If a robot's swivel runs away, a peg on the turning part pushes a steel dog along a straight guide into a crash block. The guide is bolted to a flat seat on the iron base, which has four M16 threads at x ±235, y ±24 mm from the seat's centre. The dog's foot is 90 x 60 x 27.5 mm; its 36 x 40 mm nose rises to 69 mm above the seat and is pushed at 57 mm. It must slide 54 mm freely each way, then crush a 116 x 60 x 28 mm honeycomb block, its upright corners rounded to 10 mm, by 81 mm at 84 kN. The peg's tip passes 45 mm above the seat, and the base's round neck is 57 mm from the centreline. 300 a year.

The guide must hold a dog that is pushed high and resisted low: 84 kN acting 43 mm apart tries to tip it over. So the guide is a block with a channel underneath and a narrower slot through its roof. The two lips beside the slot, 12 mm thick, keep the dog's foot down. That load calls for 42CrMo4, milled from the solid, channel first.

The channel is 61 mm wide and 28 mm deep, which leaves the dog 0.5 mm of play on each side and above. It is 430 mm long: the dog, two free travels of 54 mm and two blocks. The slot lets the nose follow the full 81 mm of crush with 12 mm to spare.

The end walls are 36 mm thick and hold the screws, so the block pushes straight at them. Even without friction, four M16 see 134 MPa in shear. At 40 mm high, the guide passes 5 mm under the peg, with its screw heads sunk.

The part in CadQuery (millimetres):

```python
"""Stop guide."""

from math import radians, sin
import cadquery as cq

OVERRUN = 2
LEAD_IN = 0.5
EDGE_BREAK = 0.5
CLEAR = {3: 3.4, 4: 4.5, 5: 5.5, 6: 6.6, 8: 9, 10: 11, 12: 13.5, 16: 17.5, 20: 24}
HEAD = {6: 11, 8: 14, 10: 17.5, 16: 26}

PEG_R = 292
PEG_D = 52
DOG_L = 90
DOG_W = 60
DOG_H = 27.5
NOSE_L = 36
NOSE_W = 40
DOG_PLAY = 0.5
DOG_BUFFER_L = 116
DOG_TRAVEL = round(PEG_R * sin(radians(OVERRUN)) + (PEG_D + NOSE_L) / 2)
GUIDE_L, GUIDE_W, GUIDE_H = 502, 92, 40
GUIDE_SCREW = 16
GUIDE_END = DOG_L / 2 + DOG_TRAVEL + DOG_BUFFER_L


def oblong(width, height, radius, thickness):
    """A block standing on XY, with its upright edges rounded."""
    return (
        cq.Workplane("XY")
        .box(width, height, thickness, centered=(True, True, False))
        .edges("|Z")
        .fillet(radius)
    )


# Outline, the channel for the dog and its buffers, and the slot for its nose.
outside = oblong(GUIDE_L, GUIDE_W, 10, GUIDE_H)
channel = oblong(2 * GUIDE_END, DOG_W + 2 * DOG_PLAY, 10, DOG_H + DOG_PLAY)
slot = oblong(NOSE_L + 2 * DOG_TRAVEL + 1.6 * DOG_BUFFER_L, NOSE_W + 4 * DOG_PLAY, 10, GUIDE_H)

# Chamfers the outline and the windows on both faces.
guide = outside.cut(channel).cut(slot).faces("<Z or >Z").edges().chamfer(EDGE_BREAK)

guide = (
    guide.faces(">Z")
    .workplane(origin=(0, 0, GUIDE_H))
    .rarray(2 * 235, 2 * 24, 2, 2)
    .cboreHole(CLEAR[GUIDE_SCREW], HEAD[GUIDE_SCREW], GUIDE_SCREW + 0.5)
)

# The counterbores have a lead-in; their rims are the widest arcs on the top face.
guide = guide.faces(">Z").edges(cq.selectors.RadiusNthSelector(-1)).chamfer(LEAD_IN)

result = guide
```
